The owner of a robot mop fills its water tank through a 14 mm hole in the tank's flat plastic cover, which is 2 mm thick, and this piece closes the hole. The tank then slides into the robot under a ceiling only 2 mm above the cover, and through a doorway whose upper edge is only 1.6 mm above it, so nothing may catch there. In use, air at up to 3 kPa pushes on the closure from inside. It has to stay tight when the tank is carried at a slant, and it is opened by hand at every filling, for years, in tap water. We make 60,000 robots a year, with one tank each.

The ceiling rules out a screw cap, so I choose a push-in plug, pressed in silicone. That stays soft in water and doesn't take a set easily.

The top is a disc 1.2 mm thick, which passes 0.4 mm under the doorway's edge and 0.8 mm under the ceiling. It is 20 mm across, so it lies 3 mm over the cover all round and gives a fingernail an edge.

Below it, a hollow skirt is 14.6 mm across, 0.6 more than the hole. It keeps that size for 2.4 mm, past the cover's full thickness, then tapers to 13.6 mm at 4 mm depth to find the hole. With walls of 1.5 to 2 mm round a hollow middle, it squeezes in by hand. The air lifts it with only 0.003 × 154 = 0.46 N, which the grip must hold.

The model, in FreeCAD:

```python
"""Filler plug."""

import FreeCAD as App
import Part
from FreeCAD import Vector

FILLER_D = 14


def turned_piece(*corners):
    points = [Vector(x, 0, z) for x, z in corners]
    profile = Part.Face(Part.makePolygon(points + points[:1]))
    return profile.revolve(Vector(0, 0, 0), Vector(0, 0, 1), 360)


d = FILLER_D

r = d / 2

result = turned_piece((0, 0), (r - 1.6, 0), (r - 1.7, -4), (r - 0.2, -4), (r + 0.3, -2.4), (r + 0.3, 0), (r + 3, 0), (r + 3, 1.2), (0, 1.2))
Part.show(result)
```
